On a spraying drone's landing gear, this joint ties two horizontal tubes to a leg. Datum: the point where all three axes meet.

- Leg: 18 mm tube, running straight through, its upper end leaning 14.5° towards the cross bar. It has a 3.2 mm cross hole, parallel to the side rail, 18 mm down from the datum.
- Cross bar and side rail: 16 mm tubes, level and square to each other, ending here.
- A rubber sleeve on the cross bar begins 37 mm out.
- From 12 mm above the datum, a tank leaves 14 mm round the leg's axis.
- On one of the two, the cross screw also holds a hose clip.
- Worst vertical load: 700 N from the cross bar, if its rubber carries the whole full tank in a 20 g landing.
- Outdoors, with crop chemicals; 240 a year.

Three bores that meet at an odd angle would need several set-ups on a mill. Sintered in PA12 they need none, and no mould.

The leg passes through an 18.3 mm bore, so it stays in one piece. The rails sit in 16.3 mm bores, 21 mm deep, and are bonded. They stop 13 mm from the datum, short of the leg. Walls round the tubes are 2.85 mm. The leg leans towards the cross bar, so the web between their bores thins to 1.4 mm at the top, which can still be sintered. The sockets end at 34 mm, before the rubber sleeve, and the leg's sleeve is 24 mm across, which passes the tank.

An M3 screw through the leg carries the vertical load. Bosses 9 mm across thicken the sleeve there, so each side has 3.35 mm of nylon under the screw: 700 / (2 x 3.35 x 3) = 35 MPa, about three quarters of what sintered PA12 bears. Half-millimetre chamfers lead the rails in.

The model, in build123d:

```python
"""Rail corner."""

import functools
from build123d import *

CUT = Mode.SUBTRACT
LEAD_IN = 0.5
CLEAR = {3: 3.4, 4: 4.5, 5: 5.5}  # clearance holes, ISO 273
LEG_D = 18
LEG_SPLAY = 14.5
TUBE_D = 16
PRINT_PLAY = 0.3
FITTING_WALL, FITTING_BOSS, FITTING_SEAT = 3, 9, 12.5
CORNER_UP, CORNER_DOWN, CORNER_PIN, CORNER_REACH, CORNER_STOP = 13, 24, 18, 34, 13


def disc(d, z0, z1, at=((0, 0),), mode=Mode.ADD):
    with Locations(*[(x, y, (z0 + z1) / 2) for x, y in at]):
        Cylinder(d / 2, abs(z1 - z0), mode=mode)


def rod(d, start, end, mode=Mode.ADD):
    way = Vector(end) - Vector(start)
    with Locations(Plane(Vector(start) + way / 2, z_dir=way)):
        Cylinder(d / 2, way.length, mode=mode)


def cross_hole(d, z, along="y", reach=30):
    way = Vector(reach, 0, 0) if along == "x" else Vector(0, reach, 0)
    rod(d, Vector(0, 0, z) - way, Vector(0, 0, z) + way, CUT)


@functools.cache
def make_rail_corner():
    """Front right and rear left: the cross bar leaves along -x, the side rail along +y."""
    with BuildPart() as corner:
        ways, up_leg = (Vector(-1, 0, 0), Vector(0, 1, 0)), Rot(0, -LEG_SPLAY, 0)
        with Locations(up_leg):
            disc(LEG_D + 2 * FITTING_WALL, -CORNER_DOWN, CORNER_UP)
            rod(FITTING_BOSS, (0, -FITTING_SEAT, -CORNER_PIN), (0, FITTING_SEAT, -CORNER_PIN))
        for way in ways:
            rod(TUBE_D + 2 * FITTING_WALL, (0, 0, 0), way * CORNER_REACH)
        for way in ways:
            rod(TUBE_D + PRINT_PLAY, way * CORNER_STOP, way * CORNER_REACH, CUT)
        with Locations(up_leg):
            disc(LEG_D + PRINT_PLAY, -CORNER_DOWN, 2 * CORNER_UP, mode=CUT)
            cross_hole(CLEAR[3], -CORNER_PIN)
        rims = corner.edges().filter_by(GeomType.CIRCLE).filter_by(lambda e: TUBE_D / 2 < e.radius < LEG_D / 2 + 1 and e.arc_center.length > CORNER_PIN)
        chamfer(rims, LEAD_IN)
    return corner.part


result = make_rail_corner()
```
